On a tracked slope mower, each track frame hangs beside a chassis plate. We need the short piece that bridges the two, at three places per side.

Measure x outward from the plate's outer face and z up from the ground. The frame's flat inner side is at x = 41 mm. The plate starts at z = 96 and the frame's flat side ends at z = 152. The piece is centred at z = 121. The plate is solid for 36 mm fore and aft of the piece's centre; beyond that are holes through which a socket reaches the wheel bolts.

Worst case, the whole machine, 4.2 kN, rests on one bridge, acting in the track's middle at x = 95. It is washed down and stands wet. 900 a year.

The load is a bending moment: 4.2 kN × 95 mm = 400 N m at the plate. A closed section suits that and also resists twist, so I cut 41 mm lengths from 60 × 40 × 3 rectangular tube in S355. The 40 mm side stands upright, from z = 101 to 141. This leaves 5 mm of plate below and 11 mm of flat frame above for the welds. The 60 mm side reaches 30 mm either way and clears the socket holes.

With its rounded corners the tube has a section modulus of about 6,700 mm³, so the stress is about 60 MPa.

Both ends are square saw cuts that butt against flat faces. Welding closes the tube, so a 5 mm hole at mid-length, in the underside, vents it and lets water out.

The part in CadQuery (millimetres):

```python
"""Frame stub.

The origin is the middle of the end on the plate. Z runs outward (the brief's x), X fore and aft, and +Y points down.
TRACK_X and PLATE_X are measured from the machine's middle.
"""

import cadquery as cq

TRACK_X = 555
CHANNEL_INSIDE = 100
CHANNEL_T = 4
CHEEK = CHANNEL_INSIDE / 2 + CHANNEL_T
PLATE_X = 452
PLATE_T = 8
BOX_TUBE = (60, 40, 3)
STUB_L = TRACK_X - CHEEK - PLATE_X - PLATE_T

length = STUB_L

width, height, wall = BOX_TUBE
bore = (
    cq.Workplane("XY")
    .rect(width - 2 * wall, height - 2 * wall)
    .extrude(length)
    .edges("|Z")
    .fillet(wall)
)
tube = (
    cq.Workplane("XY")
    .rect(width, height)
    .extrude(length)
    .edges("|Z")
    .fillet(2 * wall)
    .cut(bore)
)
vent = cq.Workplane("XZ", origin=(0, height / 2, length / 2)).circle(5 / 2).extrude(2 * wall, both=True)
tube = tube.cut(vent)  # vent and drain

result = tube
```
